When a centrifuge's latch lets go, the lid must rise clear of the hook by itself. This part stands under the lid's front rim and pushes it up. All sizes are in mm from the rotor axis and the bench, with the front toward −y.

- The shut rim lies at z 35.5; lift it by 3.5.
- Window in the housing: x −15.8 to −0.2, sill at z 31, top edge at z 39, which ends the upward travel. Below the sill the well runs from y −84.7 to about −95.4 on the left and −96.9 on the right.
- Spring: 5 across, 4 inside, upright at (−8, −90.5), from z 20.5 to 37, pushing with 2.4 N.
- Guide below it: a hole 3.8 across at z 20.5, closed at z 4.
- A rib at z 26 ends the downward travel after 4.
- Slides without grease; wiped with ethanol.
- 20,000 a year.

The part slides in a window above and a guide below, so I make it of acetal, in one straight-pull moulding.

The pad is 15 mm wide, which leaves 0.3 mm a side in the window. Its front follows the slant of the well. The top is at z 39, so it lifts the rim the required 3.5 mm. The bottom edge is at z 30 and meets the rib after 4 mm, so the shut lid still has 0.5 mm in hand. The upper edges a finger can touch are rounded.

The pad is hollow from below with a 2 mm top, and the spring pushes against the inside of that top. A stem, 3.7 mm at its root, runs down through the spring and keeps it straight. It ends at z 12, so it is 8.5 mm deep in the guide at rest and 12.5 mm when pressed, still clear of the hole's floor. A chamfer on its end finds the guide when the base is fitted.

CAD program (CadQuery, mm):

```python
"""Lid lifter. The lid's rim presses this pad down, and it lifts the lid when the hook lets go. It works no switch."""

from math import radians, tan
import cadquery as cq

WALL = 2
PAD_X = -8
PAD_W = 15
PAD_Z = 30
PAD_TOP = 39
PAD_BACK = -85
PAD_FRONT = (-95, -96.5)
STEM_Y = -90.5
STEM_D = 3.7
STEM_END = 12


def slope(angle):
    return tan(radians(angle))


def pad_outline(grow=0):
    left, right = PAD_X - PAD_W / 2 - grow, PAD_X + PAD_W / 2 + grow
    return (left, PAD_FRONT[0] - grow), (right, PAD_FRONT[1] - grow), (right, PAD_BACK + grow), (left, PAD_BACK + grow)


outlines = [
    cq.Wire.makePolygon([cq.Vector(x, y, z) for x, y in pad_outline(grow)], close=True)
    for z, grow in ((PAD_Z, 0), (PAD_TOP, -0.1))
]
lifter = cq.Workplane(obj=cq.Solid.makeLoft(outlines, True))
lifter = lifter.faces(">Z").edges("<Y").fillet(2.5)
lifter = lifter.faces(">Z").edges("<X or >X").fillet(1.2)

# Hollow, with a stem that carries the spring and slides in the base
hollow = (
    cq.Workplane("XY", origin=(PAD_X, STEM_Y + 0.2, PAD_Z))
    .placeSketch(cq.Sketch().rect(PAD_W - 4, 6.8).vertices().fillet(2))
    .extrude(PAD_TOP - WALL - PAD_Z, taper=1)
)
stem_length = PAD_TOP - WALL - STEM_END
stem = cq.Solid.makeCone(
    STEM_D / 2 - stem_length * slope(0.5),
    STEM_D / 2,
    stem_length,
    cq.Vector(PAD_X, STEM_Y, STEM_END),
    cq.Vector(0, 0, 1),
)
lifter = lifter.cut(hollow).union(cq.Workplane(obj=stem))
lifter = lifter.faces("<Z").edges().chamfer(1)

result = lifter
```
